Air for a leaf blower, 0.17 m³/s in all, enters low at the rear through two covers, and this is the left one. With x forward from the housing's front face, z up from the ground and y outward from the middle plane, it meets its opposite number at y 0, where that one has a rebate 1.1 mm wide and 1.6 mm deep along its inner edge for this one's lip, and bears on two housing lugs, 2.5 mm thick, at x −392, z 76 and x −283, z 13, through which 3.9 mm screws arrive from the right. Its front end reaches the housing's inner grille, whose bars lie from y 40 to 42 with edges at x −233.3 and −205.7, beside 6.7 mm openings at z 13.5 and 39.6. It must stop a 12 mm finger, bear the rear of the 3 kg machine on the ground and take outdoor knocks. We make 60,000 machines a year.

Two screws hold the rear, so the front needs a fastening that costs no more screws. I use three snap hooks that pass through the grille's openings and catch its bars by 0.8 mm. Their barbs face both ways, so no shift fore or aft frees them all, and 0.3 mm of room behind the bars lets them click in despite scatter.

The hooks decide the material: unfilled PP, which bends further than a glass-filled grade. The cover is injection moulded and drawn sideways, with 2.5 mm walls. Windows beside the hooks let the mould form the barbs without slides.

The side slots are 6.5 mm high. The louvres under the rear are 6.8 mm wide near the middle and open to about 8 mm with draft, still too narrow for the finger. Two 9 mm posts with 2.9 mm pilot holes meet the lugs and take the screws. The flat bottom stands on the ground.

CAD program (FreeCAD, mm):

```python
"""Left cover."""

import FreeCAD as App
import Part
from FreeCAD import Vector
from math import dist, hypot, radians, tan

WALL = 2.5
DRAFT = 0.6
RIB_DRAFT = 0.55
PLAY = 0.2
REACH = 80  # past the widest place of the shells
SIDE = App.Placement(Vector(0, 0, 0), App.Rotation(Vector(1, 0, 0), 90))  # the parting; outlines on it grow toward the right side


def on_side(x, z, angle=0):
    return App.Placement(Vector(x, 0, z), SIDE.Rotation * App.Rotation(Vector(0, 0, 1), angle))


def xz(plane, *place):
    point = plane.multVec(Vector(*place))
    return point.x, point.z


def bar(x0, x1, y0, y1):
    return [(x0, y0), (x1, y0), (x1, y1), (x0, y1)]


BAY = on_side(-411, 118, -6.5)  # the middle of the battery's rear face
REAR_SEAM, FRONT_SEAM = on_side(-358, 189, -22), on_side(-165, 200, 28)
HULL = [
    (-422, 161, 14, 160, 22, 158, 34, 146, 43, 91, 38, 73, 71, 0),
    (-409, 163, 21, 162, 32, 160.5, 48, 146, 55, 89, 51, 69, 67, 0),
    (-394, 164.5, 28, 163.5, 38, 162, 58, 145, 64, 88, 60, 66.5, 64, 0),
    (-372, 165.5, 32, 163.5, 42, 161.5, 63, 143, 68, 87, 64, 65, 60, 0),
    (-337, 164.5, 32, 161, 42, 158.5, 63.5, 139, 68, 83, 64, 61, 46, 0),
    (-317, 163, 32, 159, 42, 156.5, 63.5, 137, 68, 81, 62, 50, 30, 0),
    (-300, 161.5, 32, 157.5, 42, 155, 63.5, 135, 68, 79, 59, 37, 14, 0),
    (-284, 160, 32, 156, 41.5, 153.5, 63, 133.5, 68, 77.5, 54, 18, 3, 0),
    (-264, 158.5, 32, 154.5, 41, 151.5, 63, 131.5, 68, 75, 49.5, 0.8, 0, 0),
    (-225, 155, 31, 151, 40, 148, 62, 126, 67, 69, 48.5, 0.6, 0, 0),
    (-184, 162, 31, 152, 39, 144.5, 60.5, 116.5, 63, 48, 46, 0.6, 0, 0.05),
    (-162, 171, 30, 160, 38, 141.5, 59.5, 110, 60, 36, 41, 3.5, 1.5, 0.1),
    (-140, 174, 29, 165, 37.5, 139, 58.5, 106, 58, 36, 33, 7, 4, 0.2),
    (-115, 170, 28, 156, 37, 136, 57.5, 103, 55, 37.5, 26, 16, 9, 0.3),
    (-90, 164, 27, 147, 36, 133, 56, 101, 52, 38, 26, 25, 18, 0.5),
    (-45, 145, 21, 135, 33, 126, 54, 96, 47, 39, 23, 25, 19.5, 0.8),
    (4, 130, 16, 127.5, 31, 120.5, 52, 92.5, 42.5, 40, 22, 24.5, 20, 1),
]
CROWNS = [(0, 0.07), (0.05, 0.17), (0.04, 0.27), (0.02, 0.12)]  # of the four side panels, when flat and when round
HEEL = [(-305, 15), (-288, 0.8), (-270, 0.8), (-270, 36), (-296, 36), (-303, 25)]
SCOOP, SCOOP_PITCH, SCOOP_SLOT, SPINE = on_side(-325, 51, -35), 10.5, 6.8, 4  # the louvred intake under the covers' rear
SCOOP_TOPS, FINS = (2, 6.5, 7.5, 8, 8, 7), [(-2, -9), (0, -3.5), (2, -3)]  # how high each slot reaches; the bars that stand out, and how low
FLOOR = -31.5  # the underside of the bay
COVER_SEAM = [(-193, -10), (-176, 19), (-172, 34), (-182, 41.5), (-197, 54), (-210, 61.5), xz(BAY, 192, FLOOR), xz(BAY, 0, FLOOR)]
SEAMS = [xz(REAR_SEAM, -45, 0), xz(REAR_SEAM, 34, 0), xz(FRONT_SEAM, -36, 0), xz(FRONT_SEAM, 40, 0)]
THUMB_L = 18.5
CHEEK_H = 50
THUMB = [xz(BAY, 0, CHEEK_H), xz(BAY, THUMB_L, CHEEK_H), xz(REAR_SEAM, -34, 0)]  # the top rear of the housing's outline, well above this cover
BODY_ZONE = [*COVER_SEAM, *THUMB, *SEAMS[1:], (0, 200), (0, -10)]
COVER_ZONE = [xz(BAY, 0, -15), xz(BAY, 0, -130), (-150, -10), (-150, 100)]
GRILLE = [(-302, 60), (-225, 60), (-207, 53), (-179, 33), (-190, 10), (-268, 10), (-286, 29)]
SLOT_ROWS, SLOT_H, GRILLE_BARS, BAR_W = [13.5 + 8.7 * k for k in range(6)], 6.5, (-267, -235, -204), 3
BAR_SIDES, HOOK_BITE = (1, 1, -1), 0.8  # the inner grille's bars stand ahead of these or behind them, and the covers' hooks catch there
HOOK_ROOM = 0.3  # between barb and bar when the cover is seated, so that every hook clicks in
HOOKS = [(GRILLE_BARS[k], SLOT_ROWS[row], BAR_SIDES[k]) for k, row in ((1, 0), (2, 0), (2, 3))]
BASKET_W = 42
BASKET_T = 2
COVER_SCREWS, COVER_PILOT = [(-392, 76), (-283, 13)], 2.9  # the second, in the heel
WELL, NEST, LUG, LIP = 9, 1.5, 2.5, 1


def eased(rows, count):
    """Rows at even steps, on curves that pass through the given ones and never overshoot them."""
    steps = [dist(a, b) for a, b in zip(rows, rows[1:])]
    rates = [[(v - u) / h for u, v in zip(a, b)] for a, b, h in zip(rows, rows[1:], steps)]
    slopes = [rates[0], *([2 * p * q / (p + q) if p * q > 0 else 0 for p, q in zip(a, b)] for a, b in zip(rates, rates[1:])), rates[-1]]
    for i in range(count):
        s, k = i * sum(steps) / (count - 1), 0
        while k < len(steps) - 1 and s > steps[k]:
            s, k = s - steps[k], k + 1
        t, h = s / steps[k], steps[k]
        yield [a + t * t * (3 - 2 * t) * (b - a) + h * t * (1 - t) * ((1 - t) * p - t * q) for a, b, p, q in zip(rows[k], rows[k + 1], slopes[k], slopes[k + 1])]


def skin(frames, weights, inset, past):
    """A smooth half body through polygons that begin and end on the parting. A corner is rounded by its weight."""
    wires = []
    for k, frame in enumerate(frames):
        before, after = frames[max(k - 1, 0)], frames[min(k + 1, len(frames) - 1)]
        ahead, sides = (frame[0] - frame[-1]).cross(Vector(0, -1, 0)).normalize(), []
        for j in range(len(frame) - 1):
            inward = ahead.cross(frame[j + 1] - frame[j]).normalize()
            run = after[j] + after[j + 1] - before[j] - before[j + 1]
            sides.append((inward, inset * hypot(1, run.dot(inward) / run.dot(ahead))))
        points = [p + (m + n) * ((a + b) / 2 / (1 + m.dot(n))) for p, (m, a), (n, b) in zip(frame, sides[:1] + sides, sides + sides[-1:])]
        for end, near in ((0, 1), (-1, -2)):
            points[end] = points[end] + (points[end] - points[near]) * ((past - points[end].y) / (points[end].y - points[near].y))
        knots = [p + (q - p) * (a / (a + b)) for p, q, a, b in zip(points, points[1:], weights, weights[1:])]
        edges = []
        for p, corner, q in zip(knots, points[1:], knots[1:]):
            curve = Part.BezierCurve()
            curve.setPoles([p, corner, q])
            edges.append(curve.toShape())
        edges.append(Part.makeLine(knots[-1], knots[0]))
        wires.append(Part.Wire(edges))
    return Part.makeLoft(wires, True, False, False, 8)


def hull(inset):
    frames = []
    for x, top, *creases, bottom, full in eased(HULL, 36):
        edges = [Vector(x, -w, z) for w, z in zip(creases[::2], creases[1::2])]
        frame = [Vector(x, 0, top), Vector(x, edges[0].y / 2, top + edges[0].y / 100), edges[0]]
        for p, q, (flat, bowed) in zip(edges, edges[1:], CROWNS):
            frame += [(p + q) * 0.5 + (q - p).cross(Vector(1, 0, 0)) * (flat + (bowed - flat) * full), q]
        frames.append(frame + [Vector(x, edges[-1].y / 2, bottom + (edges[-1].z - bottom) / 16 - edges[-1].y / 210), Vector(x, 0, bottom)])
    return skin(frames, [0, 4, 1, 4, 0.7, 6, 0.7, 10, 1, 10, 1.5, 10, 0], inset, 1 + inset / 5)


def shrunk(outline, inset):
    """The outline with each side moved inward."""
    points = [Vector(*p) for p in outline]
    runs = [(q - p).normalize() for p, q in zip(points, points[1:] + points[:1])]
    way = 1 if sum(p.cross(q).z for p, q in zip(points, points[1:] + points[:1])) > 0 else -1
    moved = [p + Vector(0, 0, way).cross(a + b) * (inset / (1 + a.dot(b))) for p, a, b in zip(points, runs[-1:] + runs, runs)]
    return [(p.x, p.y) for p in moved]


def prism(outline, depth=REACH, inset=0, start=0, at=SIDE, taper=DRAFT):
    """An outline on the parting, drawn sideways with draft."""
    points, length = shrunk(outline, inset), depth - inset - start
    near = [at.multVec(Vector(x, y, start)) for x, y in points]
    far = [at.multVec(Vector(x, y, start + length)) for x, y in shrunk(points, length * tan(radians(taper)))]
    sides = [[a, b, d, c] for a, b, c, d in zip(near, near[1:] + near[:1], far, far[1:] + far[:1])]
    shell = Part.Shell([Part.Face(Part.makePolygon([*corners, corners[0]])) for corners in (near, far, *sides)])
    if shell.Volume < 0:
        shell.reverse()
    return Part.Solid(shell)


def rib(outline, start=0, at=SIDE):
    return prism(outline, start=start, at=at, taper=-RIB_DRAFT)


def pin(x, z, d, start=0, end=REACH, taper=RIB_DRAFT):
    """A round boss or core along the draw, d across at its start and thicker toward the side."""
    base, out = Vector(x, -start, z), Vector(0, -1, 0)
    if taper:
        return Part.makeCone(d / 2, d / 2 + (end - start) * tan(radians(taper)), end - start, base, out)
    return Part.makeCylinder(d / 2, end - start, base, out)


def slots(field, height, bars, start):
    """Rows of air slots inside a field, parted by upright bars."""
    rows = [prism(bar(-310, -170, z - height / 2, z + height / 2), start=start, taper=0) for z in SLOT_ROWS]
    uprights = [prism(bar(x - BAR_W / 2, x + BAR_W / 2, 0, 80), taper=0) for x in bars]
    return prism(field, taper=0).common(Part.makeCompound(rows)).cut(uprights)


def half_shell(form, outside, room, cuts):
    """The outside less its room, with a lip along the parting."""
    shell = outside.cut([room, *cuts])
    inside = form(WALL - LIP)
    rims = [face for face in shell.Faces if face.CenterOfMass.y > -0.001]
    joint = [face for rim in rims for face in rim.common(inside).Faces]
    lip = [face.extrude(Vector(0, NEST, 0)) for face in joint]
    return shell.fuse(lip).removeSplitter().mirror(Vector(0, 0, 0), Vector(0, 1, 0))


def cover_form(inset):
    heel = prism(HEEL, 48, inset, -0.5)
    heel = heel.makeFillet(3 - inset, [edge for edge in heel.Edges if edge.BoundBox.YMax < -40])
    return hull(inset).fuse(heel).common(prism(COVER_ZONE, inset=inset, start=-inset / 10))


def cover_gap():
    return prism(BODY_ZONE, inset=-PLAY, start=-1)


def hook(x, z, side):
    """An arm on a bar of the grille, which passes through the inner grille."""
    tip, barb = BASKET_T + HOOK_ROOM + 3.9 - BASKET_W, BAR_W / 2 + PLAY + HOOK_BITE
    profile = [(x + side * a, y) for a, y in ((0, tip), (1.2, tip), (barb, tip - 3.2), (barb, -70), (-1, -70))]
    arm = prism(profile, z + 4, start=z - 4, at=App.Placement(), taper=0)
    return arm.common(rib(bar(x - 4, x + 4, z - 2.2, z + 2.2), 30))


def cover_windows():
    """The scoop's slots, and the windows through which the barbs of the hooks are formed."""
    middles = [(k - (len(SCOOP_TOPS) - 1) / 2) * SCOOP_PITCH for k in range(len(SCOOP_TOPS))]
    return [*[rib(bar(u - SCOOP_SLOT / 2, u + SCOOP_SLOT / 2, -25, top), SPINE, SCOOP) for u, top in zip(middles, SCOOP_TOPS)],
            *[rib(bar(x + side * BAR_W / 2, x + side * 4.5, z - 2.7, z + 2.7), BASKET_W - BASKET_T - HOOK_ROOM) for x, z, side in HOOKS]]


fins = [prism(bar(k * SCOOP_PITCH - 2.6, k * SCOOP_PITCH + 2.6, low, 9), 57, start=30, at=SCOOP) for k, low in FINS]
outside = cover_form(0).fuse(fins)
room = cover_form(WALL).cut([*[pin(x, z, WELL, LUG) for x, z in COVER_SCREWS], *[hook(*place) for place in HOOKS]])
holes = [pin(x, z, 5.4, 13).fuse(pin(x, z, COVER_PILOT, 0, 14, taper=0)) for x, z in COVER_SCREWS]

result = half_shell(cover_form, outside, room, [cover_gap(), slots(GRILLE, SLOT_H, GRILLE_BARS, 44), *cover_windows(), *holes])
Part.show(result)
```
